When a pool cleaner's pump stops, the dirt in its basket must not fall back through the inlet, and this part closes that inlet from above. The inlet's flat top is 36 × 170 mm; measured forward from a row of five 3 mm pegs at y 0, ±35 and ±70 mm, it runs from −4.5 to 31.5 mm, and its opening from 4.5 to 28 mm, 160 mm wide and crossed by four 2.2 mm bars. Once the part is on, the pegs are staked over it to 5.4 mm heads, 1.5 mm above the inlet's top. A flow of 11.5 m³/h of chlorinated water has to open it, up to 1 kg of wet leaves and sand may lie on it, the space above is free, and 30,000 are needed a year.

The part has to bend thousands of times without a hinge, so it is a plain sheet of silicone, 1.5 mm thick. One stroke of a steel-rule die cuts the outline and the five holes.

At 36 × 169 mm it covers almost the whole top of the inlet. It laps the opening by 3.5 mm in front and 4.5 mm at each end, and the bars carry it under the dirt's weight.

The flow passes the 3,550 mm² opening at 0.9 m/s. Its dynamic pressure, 0.4 kPa, pushes with about 1.4 N. Taking 2 MPa for the silicone's stiffness, that would bend the free edge by more than the flap's own length, so it opens easily.

The holes are 3.1 mm, an easy fit on the pegs, and the staked heads lap them by 1.15 mm all round, so the flow can't lift the sheet off. The corners are rounded to 5 mm.

CAD program (CadQuery, mm):

```python
"""Intake flap. Non-return flap on the basket's inlet."""

import cadquery as cq

INTAKE_X, INTAKE = -100, (26, 160)
FLAP_HOLE = 3.1
FLAP_X = -113.5
FLAP_T = 1.5
FLAP_PEGS = (-70, -35, 0, 35, 70)

result = (
    cq.Workplane("XY")
    .center(INTAKE_X - FLAP_X, 0)
    .rect(INTAKE[0] + 10, INTAKE[1] + 9)
    .extrude(FLAP_T)
    .edges("|Z")
    .fillet(5)
    .cut(
        cq.Workplane("XY")
        .pushPoints([(0, y) for y in FLAP_PEGS])
        .circle(FLAP_HOLE / 2)
        .extrude(FLAP_T)
    )
)
```
